In a robot's lift, a push rod slides four ramps under the rollers of a deck. This part joins rod, ramps and rail carriages. Datum: midline, and the rod's eye at y = 0; the part travels 82 mm toward +y.

- Below: four carriages, 32 × 58.8 mm, at x = ±95, y = 67.7 and 257.7, each with M3 threads on 25 × 25 mm.
- Above: four ramps, 12 × 98 mm, at x = ±95, with toes at y = 1.7 and 191.7 and M5 threads 30 and 90 mm from the toe.
- Above: the rod's bracket, with M5 threads on the midline at y = ±12.
- The rod's fixed bracket, 32 mm wide, stands on the midline from y = 307 to 347 and passes through this part's level.
- Below: a fixed inductive safety sensor, 12 mm across, at x = −45, y = 64, with its face 2 mm under this part. It tells that the lift is down, so it must see steel from 40 mm of travel to the end, and none before.
- Rod force 1,000 N; the ramps carry 1,050 N together.
- 100 a year.

All neighbours bolt to two parallel faces, so a flat plate does it: 4.76 mm S235, laser cut, countersunk and zinc plated.

The outline is a U, 228 mm wide and 318 long. Its two strips are 38 mm wide, a little more than the carriages, and a 52 mm bar joins them at the rod's end. The middle must stay open: at full travel the strips reach y = 372, well past the fixed bracket that begins at 307.

The bar takes the rod's push between rails 190 mm apart. That gives 1,000 × 190 / 4 = 47,500 Nmm on about 1,850 mm³, allowing for the bracket's holes, or 26 MPa in the plate's own plane.

The bar is also the sensor's target. Its rear edge, at y = 24, reaches the sensor's middle after 40 mm of travel. At full travel the bar lies from y = 54 to 106 and still covers the sensor, which takes up 58 to 70. Neither edge may move unless the sensor's place is checked again.

The ramps' screws enter from below. Those at 90 mm from the toe lie over the carriages, which reach to 95 mm, so their heads have to be sunk flush. I countersink all eight alike. The M3 screws go down into the carriages through 3.4 mm holes beside the ramps.

CAD program (build123d, mm):

```python
"""Thrust plate. Here the rod's eye is at y = -185, and the underside at z = 0."""

import math
from build123d import *

def grid(x, y, at=(0, 0)):
    """The places x and y to each side of a middle."""
    return [(at[0] + u, at[1] + v) for v in sorted({-y, y}) for u in sorted({-x, x})]


CLEAR = {3: 3.4, 4: 4.5, 5: 5.5, 6: 6.6, 8: 9}  # ISO 273 medium
PLATE = 4.76
RAMP_ANGLE = 23
RAMP_L = 98
RAMP_TOUCH = 92
RAIL_X = 95
ROLLER_D, ROLLER_Y = 19, 95
RAMPS = grid(RAIL_X, ROLLER_Y, (0, ROLLER_D / 2 * math.sin(math.radians(RAMP_ANGLE)) - RAMP_TOUCH))
RAMP_HOLES = (30, 90)
RAMP_SCREWS = [(x, y + v) for x, y in RAMPS for v in RAMP_HOLES]
RAMP_SINKS = [(x, -y) for x, y in RAMP_SCREWS]  # seen from below; the heads lie flush over the carriages
CARRIAGE_FROM_TOE = 66
CARRIAGE_HOLES = grid(12.5, 12.5)
CARRIAGES = [(x, y + CARRIAGE_FROM_TOE) for x, y in RAMPS]
CARRIAGE_SCREWS = [(x + u, y + v) for x, y in CARRIAGES for u, v in CARRIAGE_HOLES]
ROD_EYE = -185
CLEVIS_SCREW = 12
THRUST_BAR = (ROD_EYE - 28, ROD_EYE + 24)
CUT = Mode.SUBTRACT
X = Vector(1, 0, 0)
Z = Vector(0, 0, 1)
MIDDLE, UNDERSIDE = [(0, 0)], Plane((0, 0, 0), X, -Z)


def outline(points):
    """A face through corners (u, v) or (u, v, radius)."""
    with BuildSketch() as sketch:
        with BuildLine():
            Polyline(*[p[:2] for p in points], close=True)
        make_face()
        for p in points:
            if len(p) > 2:
                fillet(sketch.vertices().sort_by_distance((*p[:2], 0))[0], p[2])
    return sketch.face()


def prism(points, z0, z1, plane=Plane.XY, mode=Mode.ADD):
    extrude(plane.offset(z0) * outline(points), z1 - z0, dir=plane.z_dir, mode=mode)


def boss(d, z0, z1, at=MIDDLE, plane=Plane.XY, mode=Mode.ADD):
    with BuildSketch(plane.offset(z0)) as sketch:
        with Locations(*at):
            Circle(d / 2)
    extrude(sketch.sketch, z1 - z0, dir=plane.z_dir, mode=mode)


def holes(d, z0, z1, at=MIDDLE, plane=Plane.XY):
    boss(d, z0, z1, at, plane, CUT)


def turned(points, at=MIDDLE, plane=Plane.XY, mode=Mode.ADD):
    """A profile of (radius, height) revolved about the plane's normal."""
    for u, v in at:
        place = plane.location * Pos(u, v)
        revolve(place * (Plane.XZ * outline(points)), Axis(place.position, plane.z_dir), mode=mode)


def countersunk(d, z, t, at, plane=Plane.XY):
    """Seats for ISO 10642 heads in a plate whose top is at z."""
    turned([(0, z), (1.12 * d, z), (CLEAR[d] / 2, z - 1.12 * d + CLEAR[d] / 2), (CLEAR[d] / 2, z - t), (0, z - t)], at, plane, CUT)


near, far, (front, bar) = RAIL_X - 19, RAIL_X + 19, THRUST_BAR
rear = RAMPS[-1][1] + RAMP_L
half = [(far, front, 10), (far, rear, 5), (near, rear, 5), (near, bar, 12)]
with BuildPart() as plate:
    prism(half + [(-x, y, r) for x, y, r in half[::-1]], 0, PLATE)
    holes(CLEAR[3], 0, PLATE, CARRIAGE_SCREWS)
    holes(CLEAR[5], 0, PLATE, grid(0, CLEVIS_SCREW, (0, ROD_EYE)))
    countersunk(5, 0, PLATE, RAMP_SINKS, UNDERSIDE)

result = plate.part
```
